- Scale plate of a small panel voltmeter: 0 to 300 V over 80 degrees, symmetrical about upright, a mark every 10 V.
- Datum: the pointer's axis, y up; z = 0 is the seat on the case.
- Fixed by two 2 mm screws at x ±16.7, y 4.3. Two 1.5 mm pegs at x ±8.3, y 7 stop the pointer and should also locate the scale.
- The movement, 14.9 mm wide, stands up through the seat plane. The pointer's riser sweeps there at 6.9 mm radius.
- The pointer is already fitted. Its underside is 1.75 mm above the seat and its tip at 24 mm radius.
- Cover walls: x ±20.9 and y 29.1. Cover ribs overhang the edge 0.6 mm above the seat. Bosses of 4.2 mm stand at x ±17.3, y -9.1.
- Indoors, 0 to 50 °C. 200,000 a year.

The plate must slide in under a fitted pointer, so its opening runs out through the bottom edge. The arch has a radius of 8.3 mm, 1.4 mm outside the pointer's riser. Beside it, two slots 1.8 mm wide run up to the pegs and leave them about 0.16 mm a side. The screw holes are 2.4 mm for 2 mm screws, so the pegs, not the screws, settle the position.

I stamp it from 0.5 mm aluminium 5052, which leaves 0.1 mm under the cover's ribs. The marks are pressed 0.15 mm deep, the sheet is painted white and the marks are filled black. The arc has a radius of 22 mm, which puts the marks 1.02 mm apart. They run outward for 1.5 mm, every fifth for 2 mm and every tenth for 2.7 mm, so the longest show past the pointer's tip.

From marks alone nobody can read volts, so 0, 100, 200 and 300 stand upright at the longest marks, 2 mm high and centred on a radius of 27.5 mm. There they keep 1 mm from the marks and 0.9 mm from the plate's edge. A V with the AC sign under it stands below the arc. All are pressed and filled like the marks.

CAD program (FreeCAD, mm):

```python
"""Dial. The origin lies 8.2 mm above the pointer's axis, on the seat; y points up."""

import math

import FreeCAD as App
import Part
from FreeCAD import Vector

AXIS_Y = -8.2
DIAL_W = 41.4
DIAL_BOTTOM = -13.5
DIAL_T = 0.5
DIAL_CORNER = 0.3
DIAL_HOLE = 2.4  # lets the dial find its place between the stops
DIAL_SCREWS = [(side * 16.7, -3.9) for side in (-1, 1)]
SWING, DIVISIONS, SCALE_R, ARC_W = 80, 30, 22, 0.3
MARK_DEPTH = 0.15  # the scale is pressed in and filled instead of printed
TICKS = {10: (2.7, 0.4), 5: (2, 0.3), 1: (1.5, 0.25)}  # every n-th tick: length, width
FIGURE_R, FIGURE_PITCH = 27.5, 1.5
UNIT = [("V", 16), ("~", 14)]  # height above the pointer's axis
FIGURES = {  # closed outlines, measured from each figure's middle; they need no typeface
    "0": [
        [(-0.4, -1), (0.4, -1), (0.6, -0.8), (0.6, 0.8), (0.4, 1), (-0.4, 1), (-0.6, 0.8), (-0.6, -0.8)],
        [(-0.3, -0.7), (0.3, -0.7), (0.3, 0.7), (-0.3, 0.7)],
    ],
    "1": [[(0, -1), (0.3, -1), (0.3, 1), (0.05, 1), (-0.35, 0.6), (-0.35, 0.2), (0, 0.55)]],
    "2": [[
        (-0.6, -1), (0.6, -1), (0.6, -0.7), (-0.2, -0.7), (0.6, 0.2), (0.6, 0.8), (0.4, 1), (-0.4, 1),
        (-0.6, 0.8), (-0.6, 0.4), (-0.3, 0.4), (-0.3, 0.7), (0.3, 0.7), (0.3, 0.3), (-0.6, -0.7),
    ]],
    "3": [[
        (-0.4, -1), (0.4, -1), (0.6, -0.8), (0.6, -0.1), (0.5, 0), (0.6, 0.1), (0.6, 0.8), (0.4, 1),
        (-0.4, 1), (-0.6, 0.8), (-0.6, 0.4), (-0.3, 0.4), (-0.3, 0.7), (0.3, 0.7), (0.3, 0.15), (-0.2, 0.15),
        (-0.2, -0.15), (0.3, -0.15), (0.3, -0.7), (-0.3, -0.7), (-0.3, -0.4), (-0.6, -0.4), (-0.6, -0.8),
    ]],
    "V": [[(-0.7, 1), (-0.15, -1), (0.15, -1), (0.7, 1), (0.4, 1), (0, -0.5), (-0.4, 1)]],
    "~": [[
        (-1, -0.1), (-0.65, 0.3), (-0.25, 0.3), (0.35, 0), (0.55, 0), (0.8, 0.3),
        (1, 0.1), (0.65, -0.3), (0.25, -0.3), (-0.35, 0), (-0.55, 0), (-0.8, -0.3),
    ]],
}
ARCH_R, ARCH_FOOT, SLOT_W = 8.3, 5, 1.8
STOP_X = 8.3
STOP_Y = 7


def line(start, end):
    return Part.LineSegment(Vector(*start), Vector(*end)).toShape()


def arc(start, middle, end):
    return Part.Arc(Vector(*start), Vector(*middle), Vector(*end)).toShape()


def prism(points, height):
    corners = [Vector(x, y, 0) for x, y in points]
    return Part.Face(Part.makePolygon(corners + corners[:1])).extrude(Vector(0, 0, height))


def is_rounded(edge):
    c = edge.CenterOfMass
    upright = abs(c.z - DIAL_T / 2) < 0.01
    outer = c.y < DIAL_BOTTOM + 0.01 or c.y > DIAL_W / 2 - 0.01
    return upright and (outer or (abs(c.x) < STOP_X and c.y < AXIS_Y + STOP_Y - 1))


def dial_plate():
    side, top = DIAL_W / 2, DIAL_W / 2
    slot_in, slot_out = STOP_X - SLOT_W / 2, STOP_X + SLOT_W / 2
    stop_y, foot_y = AXIS_Y + STOP_Y, AXIS_Y + ARCH_FOOT
    slot_top = stop_y + SLOT_W / 2
    foot_x = math.sqrt(ARCH_R**2 - ARCH_FOOT**2)
    outside = [
        (-slot_out, stop_y), (-slot_out, DIAL_BOTTOM), (-side, DIAL_BOTTOM), (-side, top),
        (side, top), (side, DIAL_BOTTOM), (slot_out, DIAL_BOTTOM), (slot_out, stop_y),
    ]
    edges = [line(a, b) for a, b in zip(outside, outside[1:])]
    edges += [
        arc((slot_out, stop_y), (STOP_X, slot_top), (slot_in, stop_y)),
        line((slot_in, stop_y), (slot_in, foot_y)),
        line((slot_in, foot_y), (foot_x, foot_y)),
        arc((foot_x, foot_y), (0, AXIS_Y + ARCH_R), (-foot_x, foot_y)),
        line((-foot_x, foot_y), (-slot_in, foot_y)),
        line((-slot_in, foot_y), (-slot_in, stop_y)),
        arc((-slot_in, stop_y), (-STOP_X, slot_top), (-slot_out, stop_y)),
    ]
    plate = Part.Face(Part.Wire(edges)).extrude(Vector(0, 0, DIAL_T))
    return plate.makeFillet(DIAL_CORNER, [edge for edge in plate.Edges if is_rounded(edge)])


def figure_places():
    """Each figure with its middle, from the pointer's axis: volts at the longest ticks, and the unit."""
    places = [(figure, 0, y) for figure, y in UNIT]
    for i in range(0, DIVISIONS + 1, 10):
        angle = math.radians(90 + SWING / 2 - i * SWING / DIVISIONS)
        volts = str(10 * i)
        left = FIGURE_R * math.cos(angle) - (len(volts) - 1) * FIGURE_PITCH / 2
        for n, figure in enumerate(volts):
            places.append((figure, left + n * FIGURE_PITCH, FIGURE_R * math.sin(angle)))
    return places


def scale_marks():
    """The arc, a tick for every 10 V, the figures and the unit."""
    inner, outer = SCALE_R - ARC_W / 2, SCALE_R + ARC_W / 2
    dx, dy = math.sin(math.radians(SWING / 2)), math.cos(math.radians(SWING / 2))
    outline = Part.Wire([
        arc((-inner * dx, inner * dy), (0, inner), (inner * dx, inner * dy)),
        line((inner * dx, inner * dy), (outer * dx, outer * dy)),
        arc((outer * dx, outer * dy), (0, outer), (-outer * dx, outer * dy)),
        line((-outer * dx, outer * dy), (-inner * dx, inner * dy)),
    ])
    scale = Part.Face(outline).extrude(Vector(0, 0, MARK_DEPTH))
    marks = []
    for i in range(DIVISIONS + 1):
        length, width = next(size for every, size in TICKS.items() if i % every == 0)
        tick = Part.makeBox(length, width, MARK_DEPTH, Vector(SCALE_R, -width / 2, 0))
        angle = 90 + SWING / 2 - i * SWING / DIVISIONS
        marks.append(tick.rotated(Vector(0, 0, 0), Vector(0, 0, 1), angle))
    for figure, x, y in figure_places():
        shape, *holes = [
            prism([(x + u, y + v) for u, v in outline], MARK_DEPTH) for outline in FIGURES[figure]
        ]
        for hole in holes:
            shape = shape.cut(hole)
        marks.append(shape)
    marks = scale.multiFuse(marks).removeSplitter()
    return marks.translated(Vector(0, AXIS_Y, DIAL_T - MARK_DEPTH))


dial = dial_plate()
for x, y in DIAL_SCREWS:
    dial = dial.cut(Part.makeCylinder(DIAL_HOLE / 2, DIAL_T, Vector(x, y, 0)))
dial = dial.cut(scale_marks()).removeSplitter()

result = dial
Part.show(result)
```
